This insulating slider links a toggle's lever to its contacts. Heights are from the case rim; x is along travel, 4.56 mm each way.

- Room: 31 x 17.6 mm at height 2.2, narrowing 1.5 degrees per side to a roof at 10.4. A hollow above the middle is 20 mm long and 8.4 wide. The end walls stop the slider.
- Lever tail: 4 mm round, 2 thick, centre 10.5 to 11.3, pushing up to 204 N. Its spring, 3.2 across, stands at 6.0.
- Two plungers, 5.4 x 2 mm, at y ±6.15, on 2.6 mm springs standing at 3.05.
- Live bridge: 19.5 x 4 x 1 mm, wings 7.8 wide, underside at 3.5 to 3.95, end lugs 4.8 high. Two 3.8 mm springs at x ±5.2 press it from 9.35.
- Fixed on the floor at 2.2, with x from mid-travel: three contact heads, 5 mm across, at x 0 and ±10.4, up to 2.9; four cams, 10 mm long and 1.2 wide, at x ±5.2, y ±3.2, up to 3.95. The slider passes over them.

Springs and plungers must stay in when it is turned over. Arcs occur below; -30 to 65 °C, greased. 200,000 a year.

It must insulate, slide and withstand heat near an arc, so it is injection moulded in flame-retardant, glass-filled PA6.

The length follows from the stops: 31 - 2 x 4.56 = 21.9 mm. Its ends have the walls' 1.5 degree slope and so meet them flat. Being symmetrical, it fits either way round.

All pockets open straight up or down for a simple two-part mould. Above are the lever's socket, in a boss that rises into the hollow, and the two plunger guides. Below, a channel 8.6 mm wide clears the bridge's wings, with slots for its lugs and pockets for its springs. Four corings lighten the corners.

Guide corners are only R0.15, because square-edged parts run in them. At the floor of the lever and detent springs' seats, a 0.5 mm land grips the end coil by 0.08 mm, which helps to hold the loaded carrier together when it is inverted. The wall between detent seats and channel is thin, about 0.5 mm.

The model, in FreeCAD:

```python
"""Carrier. Heights count from the case's rim. Symmetric, so that it goes in either way round. Its ends stop the throw on the case's walls."""

import FreeCAD as App
import Part
from FreeCAD import Vector
from math import radians, sin, tan

CORE_DRAFT = 1.5
ROOM_L = 31
ROOM_W = 17.6
INSIDE_R = 0.4
LEDGE, CEILING = 2.2, 10.4                        # the room's floor and roof
THROW = 19                                        # each way from OFF
PIVOT_Z = 24.5                                    # the lever's pivot, in the case above
LEVER_T = 2
TAIL_L = 14
TAIL_D = 4
TRAVEL = TAIL_L * sin(radians(THROW))             # each way from OFF
CONTACT_PITCH = 10.4
LIFT = 0.45
RIVET_HEAD = (5, 0.7)
BRIDGE_L = 19.5
BRIDGE_W = 4
BRIDGE_T = 1
DIMPLE_H = 0.6
PLAY, SIDE_PLAY, HEAD_ROOM, FLOOR, EDGE = 0.15, 0.2, 0.25, 0.8, 0.3
CARRIER_Z, CARRIER_TOP, CARRIER_R = LEDGE + 0.05, CEILING - HEAD_ROOM, 1
CARRIER_L = ROOM_L - 2 * TRAVEL - 2 * (CARRIER_Z - LEDGE) * tan(radians(CORE_DRAFT))
CARRIER_W, CHANNEL_W, LUG_SLOT = ROOM_W - 2 * SIDE_PLAY, 8.6, 1.8
BOSS_L, BOSS_W, BOSS_TOP, SOCKET_PLAY, POCKET_DRAFT = 7.4, 5.4, 12.4, 0.25, 0.5
GUIDE_R = (0.15, 0.05)                            # corners and floor of the carrier's guides, small enough to clear the square edges that run in them
CORING_L, CORING_W, CORING_X, CORING_Y = 6, 4.2, 6.8, 5.3
PLUNGER_Y = 6.15
PLUNGER_W = 5.4
PLUNGER_T = 2
SPRING_PLAY, SPRING_GRIP = 0.3, 0.08              # a seat clears the working coils and grips the end coil, so that nothing drops out at assembly
GRIP_L, GRIP_LEAD = 0.5, 0.5                      # the land that grips, at a seat's floor, and its lead-in
DETENT_SPRING = dict(wire=0.35, outer=2.6, active_coils=9, free_length=9)
CONTACT_SPRING = dict(wire=0.45, outer=3.8, active_coils=5, free_length=6.5)
LEVER_SPRING = dict(wire=0.3, outer=3.2, active_coils=3, free_length=5)
CONTACT_Z = LEDGE + RIVET_HEAD[1]
CAM_TOP = CONTACT_Z + DIMPLE_H + LIFT
CHANNEL_TOP = CAM_TOP + BRIDGE_T + HEAD_ROOM
DETENT_SPRING_Z = CARRIER_Z + FLOOR
LEVER_SPRING_Z = CHANNEL_TOP + FLOOR


def rounded_rect(length, width, radius, z):
    x, y = length / 2 - radius, width / 2 - radius
    centres = [(x, y), (-x, y), (-x, -y), (x, -y)]
    arcs = [
        Part.makeCircle(radius, Vector(cx, cy, z), Vector(0, 0, 1), 90 * i, 90 * i + 90)
        for i, (cx, cy) in enumerate(centres)
    ]
    edges = []
    for arc, following in zip(arcs, arcs[1:] + arcs[:1]):
        start = arc.valueAt(arc.LastParameter)
        end = following.valueAt(following.FirstParameter)
        edges += [arc, Part.makeLine(start, end)]
    return Part.Wire(edges)


def drafted_block(length, width, radius, start, end, draft):
    """A block with rounded corners that narrows from start to end, upward or downward."""
    inset = abs(end - start) * tan(radians(draft))
    return Part.makeLoft([
        rounded_rect(length, width, radius, start),
        rounded_rect(length - 2 * inset, width - 2 * inset, radius - inset, end),
    ], True, True)


def edges_at(shape, z):
    return [e for e in shape.Edges if all(abs(v.Z - z) < 1e-5 for v in e.Vertexes)]


def pocket(length, width, mouth, floor, radii=(INSIDE_R, EDGE)):
    """A drafted pocket that opens toward its mouth, upward or downward."""
    block = drafted_block(length, width, radii[0], mouth, floor, POCKET_DRAFT)
    return block.makeFillet(radii[1], edges_at(block, floor))


def spring_seat(sizes, top, floor):
    grip, mouth, clear = (sizes["outer"] - SPRING_GRIP) / 2, (sizes["outer"] + SPRING_PLAY) / 2, floor + GRIP_L + GRIP_LEAD
    profile = Part.makePolygon([
        Vector(0, 0, floor),
        Vector(grip, 0, floor),
        Vector(grip, 0, floor + GRIP_L),
        Vector(mouth - (top - clear) * tan(radians(POCKET_DRAFT)), 0, clear),
        Vector(mouth, 0, top),
        Vector(0, 0, top),
        Vector(0, 0, floor),
    ])
    return Part.Face(profile).revolve(Vector(0, 0, 0), Vector(0, 0, 1), 360)


def carrier_channel():
    """It runs along the carrier's underside, over the contacts, the cams and the bridge."""
    x, y = -ROOM_L / 2, CHANNEL_W / 2
    top_y = y - (CHANNEL_TOP - CARRIER_Z) * tan(radians(2 * CORE_DRAFT))
    profile = Part.makePolygon([
        Vector(x, -y, CARRIER_Z),
        Vector(x, y, CARRIER_Z),
        Vector(x, top_y, CHANNEL_TOP),
        Vector(x, -top_y, CHANNEL_TOP),
        Vector(x, -y, CARRIER_Z),
    ])
    channel = Part.Face(profile).extrude(Vector(ROOM_L, 0, 0))
    long_edges = [e for e in edges_at(channel, CHANNEL_TOP) if e.Length > CHANNEL_W]
    return channel.makeFillet(EDGE, long_edges)


carrier = drafted_block(CARRIER_L, CARRIER_W, CARRIER_R, CARRIER_Z, CARRIER_TOP, CORE_DRAFT)
carrier = carrier.makeChamfer(EDGE, edges_at(carrier, CARRIER_TOP))
boss = drafted_block(BOSS_L, BOSS_W, CARRIER_R, CARRIER_TOP, BOSS_TOP, CORE_DRAFT)
carrier = carrier.fuse(boss)

# From above: the lever's socket over its spring, and the plungers' guides
carrier = carrier.cut(pocket(TAIL_D + SOCKET_PLAY, LEVER_T + SOCKET_PLAY, BOSS_TOP, PIVOT_Z - TAIL_L - TAIL_D / 2 - EDGE, GUIDE_R))
boss_face = max(carrier.Faces, key=lambda f: f.CenterOfMass.z)
socket_rim = min(boss_face.Wires, key=lambda w: w.BoundBox.DiagonalLength)
carrier = carrier.makeChamfer(INSIDE_R, socket_rim.Edges)
carrier = carrier.cut(spring_seat(LEVER_SPRING, BOSS_TOP, LEVER_SPRING_Z))
guide = pocket(PLUNGER_W + SOCKET_PLAY, PLUNGER_T + 2 * PLAY, CARRIER_TOP, DETENT_SPRING_Z, GUIDE_R)
detent_seat = spring_seat(DETENT_SPRING, CARRIER_TOP, DETENT_SPRING_Z)
for y in (-PLUNGER_Y, PLUNGER_Y):
    carrier = carrier.cut(guide.translated(Vector(0, y, 0))).cut(detent_seat.translated(Vector(0, y, 0)))

# From below: the channel, four corings, the contact springs' pockets, and slots that hold the bridge's lugs while its springs are still free
carrier = carrier.cut(carrier_channel())
coring = pocket(CORING_L, CORING_W, CARRIER_Z, CARRIER_TOP - FLOOR)
for x in (-CORING_X, CORING_X):
    for y in (-CORING_Y, CORING_Y):
        carrier = carrier.cut(coring.translated(Vector(x, y, 0)))
spring_r = (CONTACT_SPRING["outer"] + SPRING_PLAY) / 2
spring_h = CARRIER_TOP - FLOOR - CHANNEL_TOP
for x in (-CONTACT_PITCH / 2, CONTACT_PITCH / 2):
    carrier = carrier.cut(Part.makeCone(spring_r, spring_r - spring_h * tan(radians(POCKET_DRAFT)), spring_h, Vector(x, 0, CHANNEL_TOP)))
lug_slot = pocket(LUG_SLOT, BRIDGE_W + 2 * PLAY, CHANNEL_TOP, CARRIER_TOP - FLOOR, GUIDE_R)
lug_x = (BRIDGE_L + 2 * PLAY - LUG_SLOT) / 2
for x in (-lug_x, lug_x):
    carrier = carrier.cut(lug_slot.translated(Vector(x, 0, 0)))

result = carrier.removeSplitter()
Part.show(result)
```
